This insulator carries a 24 kV lead through an oil tank's cover, outdoors in light pollution, with 384 mm of surface path and 220 mm of clearance in air; 20,000 are needed yearly, and finished sizes scatter by 3% either way. Measured from its gasket face, it may reach 94 mm down through a 90 mm hole and 346 mm up, 190 mm across above six M10 studs on a 140 mm circle, whose clamps grip a rim 25 mm thick between the studs with feet sloping 15 degrees, while 1,000 N pulls sideways 422 mm up. On its axis an M20 bolt with a 36 mm collar on a fibre washer shaped to let air past, inserted from below and pulled up with 7.5 kN, needs a finished passage of 24.5 mm, and 30.5 mm over two opposite key ribs with 3 mm radius, which also vents air, below a rubber ring that fills a 90 degree cone 40 mm across.

Surface length in limited height decides the outside: a plain 346 mm cylinder cannot give 384 mm, while three sheds of 165, 160 and 155 mm give about 449 mm. They are undercut, so the body is turned leather-hard from an extruded porcelain blank, then glazed and fired.

The 123 mm collar fires to 126.7 mm at most and passes between the studs, 130 mm apart. A groove inside its gasket land gives the grinding wheel a run-out. The 84 mm ribbed stem fires to 86.5 mm at most, inside the 90 mm hole.

A 42 mm bore leaves a 39 mm flat for the bolt's collar, 35 mm below the top, where the upper shed's root surrounds it. Hole and notches are cut 0.4 mm over size for glaze. The notches run out in the cone's foot, which keeps the vent open and leaves the cone whole outside 31.8 mm for the rubber.

At the trunk's foot the pull gives 1,000 × 392 / 56,700 mm³ = 6.9 MPa.

The model, in CadQuery:

```python
"""Porcelain body. Stands along z on its oil end, as in the kiln; the gasket face is at z = 76."""

from math import cos, hypot, radians, sin, sqrt, tan
import cadquery as cq

LENGTH = 385
EDGE_R = 2
GLAZE = 0.2  # thickness
STEM_L = 76
STEM_D = 84  # over the ribs; enters the 90 tank hole of a 24 kV, 630 A bushing, DIN 42532
SPIGOT_D = 82.5
RIB_R = 3.5
FOOT_R = 3
GROOVES = 4
GROOVE_R = 4
GROOVE_START = 11
GROOVE_PITCH = 14
COLLAR_D = 123  # lies inside six M10 studs on a circle of 140, DIN 42532
COLLAR_T = 25
RELIEF_R = 3
SHOULDER_SLOPE = 15  # seat of the clamping pieces
SHOULDER_ROOT_R = 5
TRUNK_D = 85
SHED_D = [165, 160, 155]
SHED_Z = [155, 245, 330]  # lower edges
RIM_R = 6
DRIP_ANGLE = 45
DRIP_BLEND_R = 4
UNDER_ROOT_R = 10
SHED_SLOPE = 30
UPPER_ROOT_R = 12
NECK_D = 50  # the terminal's cap rides on the ring gasket, clear of the top face
NECK_TAPER = 10
NECK_ROOT_R = 20
LIP_R = 1  # both edges of the top face
BORE_D = 42
MOUTH_CHAMFER = 3.5
BORE_CORNER_R = 1.5  # at both ends
BOLT_HOLE_D = 24.5  # when glazed, for the M20 terminal bolt of DIN 42532
BOLT_HOLE_L = 35
NOTCH_SPAN = 30.5  # when glazed, for the bolt's two key ribs
NOTCH_R = 3  # when glazed
SPONGE_R = 1.5  # every edge of the bolt hole and its notches
SEAT_D = 40  # 90 degree cone, which the thick ring gasket of DIN 42532 fills to its mouth


def corners(section, d):
    """The corners of a half section that lie on diameter d, from the oil end upward."""
    found = [corner for corner in section.Vertices() if abs(2 * corner.X - d) < 0.01]
    return sorted(found, key=lambda corner: corner.Y)


last_rib = GROOVE_START + (GROOVES - 0.5) * GROOVE_PITCH
collar_top = STEM_L + COLLAR_T
head = LENGTH - BOLT_HOLE_L
hole_d = BOLT_HOLE_D + 2 * GLAZE
slope = radians(SHED_SLOPE)
drip = radians(DRIP_ANGLE)
taper = radians(NECK_TAPER)

# The neck rises from the conical top of the last shed
apex = SHED_Z[-1] + RIM_R + RIM_R / cos(slope) + (SHED_D[-1] / 2 - RIM_R) * tan(slope)
neck_root_d = 2 * (NECK_D / 2 + (LENGTH - apex) * tan(taper)) / (1 - tan(slope) * tan(taper))

# Stem, ribbed to lengthen the leakage path under oil
outline = cq.Workplane("XY").moveTo(BORE_D / 2 + MOUTH_CHAMFER, 0).lineTo(STEM_D / 2, 0)
for i in range(GROOVES):
    z = GROOVE_START + i * GROOVE_PITCH
    outline = outline.lineTo(STEM_D / 2, z - GROOVE_R).threePointArc(
        (STEM_D / 2 - GROOVE_R, z), (STEM_D / 2, z + GROOVE_R)
    )

# The last rib rolls over into the plain spigot, which stands in the tank hole
roll = sqrt(RIB_R**2 - (SPIGOT_D / 2 - STEM_D / 2 + RIB_R) ** 2)
outline = (
    outline.lineTo(STEM_D / 2, last_rib)
    .tangentArcPoint((SPIGOT_D / 2, last_rib + roll), relative=False)
    .lineTo(SPIGOT_D / 2, STEM_L)
)

# Collar, with a relief groove inside its gasket face
outline = (
    outline.threePointArc(
        (SPIGOT_D / 2 + RELIEF_R, STEM_L + RELIEF_R), (SPIGOT_D / 2 + 2 * RELIEF_R, STEM_L)
    )
    .lineTo(COLLAR_D / 2, STEM_L)
    .lineTo(COLLAR_D / 2, collar_top)
    .lineTo(TRUNK_D / 2, collar_top + (COLLAR_D - TRUNK_D) / 2 * tan(radians(SHOULDER_SLOPE)))
)

# Sheds: a conical top, a round rim that hangs down as a drip bead, a flat underside
for d, z, root_d in zip(SHED_D, SHED_Z, [TRUNK_D, TRUNK_D, neck_root_d]):
    rim_x, rim_z = d / 2 - RIM_R, z + RIM_R
    under_x = rim_x - (RIM_R + DRIP_BLEND_R) * sin(drip)
    under_z = rim_z - (RIM_R + DRIP_BLEND_R) * cos(drip) + DRIP_BLEND_R
    outline = (
        outline.lineTo(TRUNK_D / 2, under_z)
        .lineTo(under_x, under_z)
        .tangentArcPoint((rim_x - RIM_R * sin(drip), rim_z - RIM_R * cos(drip)), relative=False)
        .threePointArc((d / 2, rim_z), (rim_x + RIM_R * sin(slope), rim_z + RIM_R * cos(slope)))
        .lineTo(root_d / 2, rim_z + RIM_R / cos(slope) + (rim_x - root_d / 2) * tan(slope))
    )

# Neck
outline = outline.lineTo(NECK_D / 2, LENGTH)

# Bolt hole and the seat of the ring gasket
outline = (
    outline.lineTo(SEAT_D / 2, LENGTH)
    .lineTo(hole_d / 2, LENGTH - (SEAT_D - hole_d) / 2)
    .lineTo(hole_d / 2, head)
)

# Oil bore, up to the shoulder on which the bolt's collar bears
outline = outline.lineTo(BORE_D / 2, head).lineTo(BORE_D / 2, MOUTH_CHAMFER).close()

section = cq.Face.makeFromWires(outline.val())
section = section.fillet2D(RIB_R, corners(section, STEM_D)[1:-1])
section = section.fillet2D(FOOT_R, corners(section, STEM_D)[:1])
section = section.fillet2D(GROOVE_R, corners(section, SPIGOT_D)[:1])
section = section.fillet2D(EDGE_R, corners(section, COLLAR_D))
section = section.fillet2D(SHOULDER_ROOT_R, corners(section, TRUNK_D)[:1])
section = section.fillet2D(UNDER_ROOT_R, corners(section, TRUNK_D)[1::2])
section = section.fillet2D(UPPER_ROOT_R, corners(section, TRUNK_D)[2::2])
section = section.fillet2D(NECK_ROOT_R, corners(section, neck_root_d))
section = section.fillet2D(LIP_R, corners(section, NECK_D))
section = section.fillet2D(BORE_CORNER_R, corners(section, BORE_D))
section = section.fillet2D(LIP_R, corners(section, SEAT_D))

body = (
    cq.Workplane("XZ")
    .placeSketch(cq.Sketch().face(section.outerWire()))
    .revolve(360, (0, 0, 0), (0, 1, 0))
)

# Key notches keep the bolt from turning and pass air. As is usual for this type they run
# out in the foot of the cone, and the ring gasket seals on the unbroken band outside them.
notches = (
    cq.Workplane("XY", origin=(0, 0, head))
    .polarArray(NOTCH_SPAN / 2 - NOTCH_R, 90, 360, 2)
    .circle(NOTCH_R + GLAZE)
    .extrude(BOLT_HOLE_L)
)
body = body.cut(notches)


def across(edge):
    """The diameter on which the middle of an edge lies."""
    middle = edge.positionAt(0.5)
    return 2 * hypot(middle.x, middle.y)


# Edges sponged round before firing: they lead the bolt and its ribs in below, and spare the rubber above
result = body.edges().filter(lambda edge: across(edge) < NOTCH_SPAN + SPONGE_R).fillet(SPONGE_R)
```
